Gauge wires have to leave a load cell inside a press's body tube and join a cable outside. This part carries that joint.

Heights are from a flat on the cell's fixed foot, lengths from the tube's rear end. The foot offers two M3 threads, 11 mm apart, at 5 mm, and ends at 9 mm. From 25 mm on, the cell's loaded head lies 1 mm below the flat and must not be touched. The way out is a notch in the tube, 25 mm wide and 41 mm long; the tube's surface is 15 mm up. A foam gasket fills the notch round the part, from 3 to 8 mm up.

The wires rise at 12.5 mm, through a 5 mm bush. They end on a terminal strip of 5 x 8 mm under a removable cover. The 5.5 mm cable leaves forward at 19.2 mm height, in a rubber bend relief made for a 6.5 mm hole in a 3 mm wall. It must stay held with the cover off, and its screen is earthed here. Grit, oil mist; 300 a year.

Milled from 6061-T6, the post conducts, so the cable's screen can be earthed through it. It is painted outside, but foot and threads stay bare for that contact.

Its top is 15 mm up, level with the tube, where the terminals can be soldered in the open. At the front a 3 mm wall rises to 24 mm with the 6.5 mm hole for the bend relief. Because the wall belongs to the post, the cover lifts off and the cable stays held.

The lowest 8 mm are necked to 27 x 21 mm for the gasket. Above that the post is 30.5 x 22 mm, a small shoulder over the foam, with 1.5 mm to the notch on each side.

Two M3 screws hold it at the rear, their heads sunk in 4 mm counterbores. The rest overhangs the cell's head, 1 mm clear, and carries no thrust. A 4.8 mm hole grips the wires' bush, and two M2.5 threads take the cover.

The part in FreeCAD (millimetres):

```python
"""Outlet post. Stands on the cell's foot and reaches out through the tube's notch. Its end wall holds the cable, so the cap lifts off alone."""

import FreeCAD as App
import Part
from FreeCAD import Vector

PITCH = {2: 0.4, 2.5: 0.45, 3: 0.5, 4: 0.7, 5: 0.8, 6: 1, 8: 1.25}
CLEAR = {2: 2.4, 2.5: 2.9, 3: 3.4, 4: 4.5, 5: 5.5, 6: 6.6, 8: 9}
COUNTERBORE = {3: 6, 5: 9, 6: 11, 8: 14}
TUBE_BORE = 90
NOTCH_W = 25
CELL_FLAT_H = 42
POST_X = 0.5
END_WALL_X = 28
OUTLET_END_X = 31
OUTLET_W = 22
POST_R = 1
OUTLET_R = 1.5
POST_H, OUTLET_H = 57, 66
CELL_CABLE_H = 61.2
SLEEVE_NECK_D = 6.5
POST_SCREW_X = 5
POST_SCREW_PITCH = 11
POST_SINK = 4
OUTLET_TAP = 8.5
OUTLET_SCREW_X, OUTLET_SCREW_PITCH = 20, 16
WIRE_HOLE_X = 12.5
WIRE_HOLE_D = 4.8
GASKET_H = TUBE_BORE / 2
GASKET_T = 5
GASKET_GAP = 2
POST_NECK_L = GASKET_H + GASKET_T - CELL_FLAT_H
DOWN = Vector(0, 0, -1)


def on(z, points):
    """Mouths of holes in a face."""
    return [Vector(x, y, z) for x, y in points]


def bore(shape, mouths, d, depth, direction=DOWN):
    """Flat-bottomed or through holes."""
    for m in mouths:
        shape = shape.cut(Part.makeCylinder(d / 2, depth, m, direction))
    return shape


def drill(shape, mouths, d, depth):
    """Blind holes that end in the drill's point."""
    shape = bore(shape, mouths, d, depth)
    for m in mouths:
        shape = shape.cut(Part.makeCone(d / 2, 0, 0.3 * d, m + DOWN * depth, DOWN))
    return shape


def core_drill(m):
    return round(m - PITCH[m] + 0.01, 1)


def tap(shape, mouths, m, depth):
    """Blind threads, drilled three pitches deeper."""
    shape = drill(shape, mouths, core_drill(m), depth + 3 * PITCH[m])
    return bore(shape, mouths, m, depth)


def counterbore(shape, mouths, m, sink, depth):
    shape = bore(shape, mouths, CLEAR[m], depth)
    return bore(shape, mouths, COUNTERBORE[m], sink)


def post_screws():
    return [(POST_SCREW_X, s * POST_SCREW_PITCH / 2) for s in (-1, 1)]


def outlet_screws():
    return [(OUTLET_SCREW_X, s * OUTLET_SCREW_PITCH / 2) for s in (-1, 1)]


def rounded_block(length, width, h, x, z):
    """A block about the X axis with rounded upright edges."""
    block = Part.makeBox(length, width, h, Vector(x, -width / 2, z))
    upright = [e for e in block.Edges if abs(e.tangentAt(e.FirstParameter).z) > 0.9]
    return block.makeFillet(POST_R, upright)


height = POST_H - CELL_FLAT_H
top = OUTLET_H - CELL_FLAT_H

post = rounded_block(OUTLET_END_X - POST_X, OUTLET_W, top - POST_NECK_L, POST_X, POST_NECK_L)

# the end wall is rounded like the cap
cap = Part.makeBox(OUTLET_END_X, OUTLET_W, top, Vector(0, -OUTLET_W / 2, 0))
cap_edges = [e for e in cap.Edges
             if abs(e.tangentAt(e.FirstParameter).x) > 0.9 and e.CenterOfMass.z > top / 2]
post = post.common(cap.makeFillet(OUTLET_R, cap_edges))

neck = rounded_block(OUTLET_END_X - 2 * GASKET_GAP, NOTCH_W - 2 * GASKET_GAP, POST_NECK_L, GASKET_GAP, 0)
post = post.fuse(neck).removeSplitter()  # takes the gasket

post = post.cut(Part.makeBox(END_WALL_X, OUTLET_W, OUTLET_H - POST_H, Vector(0, -OUTLET_W / 2, height)))
post = counterbore(post, on(height, post_screws()), 3, POST_SINK, height)
post = tap(post, on(height, outlet_screws()), 2.5, OUTLET_TAP)
post = bore(post, on(height, [(WIRE_HOLE_X, 0)]), WIRE_HOLE_D, height)

# The outer face of the post's end wall, about the cable.
end_wall = Vector(OUTLET_END_X, 0, CELL_CABLE_H - CELL_FLAT_H)
post = bore(post, [end_wall], SLEEVE_NECK_D, OUTLET_END_X - END_WALL_X, Vector(-1, 0, 0))

result = post.removeSplitter()
Part.show(result)
```
